Behind an oil sprayer's nozzle disc, a body must bring oil from a hose to the spray insert. Datum: spray axis, z forward from the disc's back face; mm.

1. Insert: a stub of ø3 to z −3.8, tapering to ø2.3 at z −5. The back of its collar is at z −1. Seal it with an O-ring, 3 × 1.5.
2. Disc: two legs, above and below, have inner faces 7.7 apart and are 7.6 wide. Each has a window 4.2 wide, from z −6.2 to −4.0.
3. Front plate: its back is at z −1.5, with an opening 7.8 wide between the legs' edges. The body must not come forward through it.
4. Hose: hard tube, 4 × 2.5, arriving square from one side at z −8.2 and ending 5.5 from the axis. A crimped ferrule covers 4 to 11.5 from the axis.
5. Cooking oil at up to 1.6 MPa, pulsing, for 20,000 presses.
6. 200,000 a year.

Pressure sets most of this piece. The ring's gland is 5.4 mm across and 2 mm long, which squeezes the 1.5 mm cord to 1.2 mm, or 20%. Oil acts on that whole 5.4 mm circle: 22.9 mm² × 1.6 MPa = 37 N backwards. Two latches with square backs, 0.75 mm high, pass it to the disc's legs. The barrel is 7.6 mm across, so 1.1 mm of wall is left round the gland. That is thick for its radius, and the hoop stress peaks at the gland's surface: 1.6 × (3.8² + 2.7²) / (3.8² − 2.7²) = 4.9 MPa. PP carries that well.

Two wings at the sides lie 0.1 mm behind the front plate and stop the body coming forward.

The hose tail has two barbs of 3 mm in the 2.5 mm tube, and a 4 mm root for the ferrule to grip as well. The barbs are low, with sloping backs, so the tail can be moulded in one bore and stripped out. No mould seam then crosses the barbs to make a leak path.

The part in FreeCAD (millimetres):

```python
"""Nozzle body."""

from math import radians, tan
import FreeCAD as App
import Part
from FreeCAD import Vector

DRAFT = 0.6
SLOPE = tan(radians(DRAFT))
GLAND = 1.2
GLAND_L = 2
TUBE_R = 2
TUBE_BORE_R = 1.25
BARB_END = 11.5
BARB_L = 2
BARB_BACK = 0.2
BARB_BORE_R = 0.6
HOSE_START = 5.5
SEAT_T = 1.5
BARREL_R = 3.8
BARREL_END = -10.4
COLLAR_T = 1
STUB_R = 1.5
NOZZLE_PORT = -8.2
LATCH_Z = -6.2
LATCH_W = 4
LATCH_L = 2
LATCH_H = 0.75


def polygon_face(points):
    return Part.Face(Part.makePolygon(points + points[:1]))


def add_barb(body, z, start):
    """A bored hose tail with two barbs toward -y, for 4 x 2.5 tube; the ferrule grips its root too.
    The barbs are low and their backs slope, so that they can strip out of one bore, without a seam."""
    tip, shank, crest, first, second = TUBE_BORE_R + 0.08, TUBE_BORE_R + 0.12, TUBE_BORE_R + 0.25, BARB_END - 4.5, BARB_END - BARB_L
    outline = [(0, start), (TUBE_R, start), (TUBE_R, HOSE_START), (shank, HOSE_START), (shank, first - BARB_BACK), (crest, first),
               (shank, second - BARB_BACK), (crest, second), (tip, BARB_END), (0, BARB_END)]
    tail = polygon_face([Vector(r, -d, z) for r, d in outline]).revolve(Vector(0, 0, z), Vector(0, 1, 0), 360)
    bore_end = start - 2
    length = BARB_END - bore_end
    bore = Part.makeCone(BARB_BORE_R, BARB_BORE_R - length * SLOPE, length, Vector(0, -BARB_END, z), Vector(0, 1, 0))
    return body.fuse(tail).cut(bore)


# barrel for the insert's stub and its O-ring
floor, step, gland = BARREL_END + 1.4, -COLLAR_T - GLAND_L, STUB_R + GLAND
outline = [(0, BARREL_END), (BARREL_R, BARREL_END), (BARREL_R, -COLLAR_T), (gland, -COLLAR_T), (gland, step), (STUB_R + 0.1, step), (STUB_R, floor), (0, floor)]
body = polygon_face([Vector(x, 0, z) for x, z in outline]).revolve(Vector(0, 0, 0), Vector(0, 0, 1), 360)
body = body.makeFillet(0.5, [e for e in body.Edges if e.BoundBox.ZMax < BARREL_END + 0.1])

# two latches, with square backs, carry the oil's thrust into the disc's legs
crest = BARREL_R + LATCH_H
outline = [(gland, LATCH_Z), (crest, LATCH_Z), (crest, LATCH_Z + 0.5), (BARREL_R - 0.1, LATCH_Z + LATCH_L), (gland, LATCH_Z + LATCH_L)]
latch = polygon_face([Vector(x, -LATCH_W / 2, z) for x, z in outline]).extrude(Vector(0, LATCH_W, 0))
latches = [latch, latch.mirror(Vector(0, 0, 0), Vector(1, 0, 0))]

# two wings lie behind the front plate
wings = [
    Part.makeBox(2, 2.6, 2.6, Vector(-1, y - 1.3, -SEAT_T - 0.1 - 2.6))
    for y in (-BARREL_R - 0.7, BARREL_R + 0.7)
]

body = body.fuse(latches + wings)
result = add_barb(body, NOZZLE_PORT, BARREL_R - 0.7).removeSplitter()
Part.show(result)
```
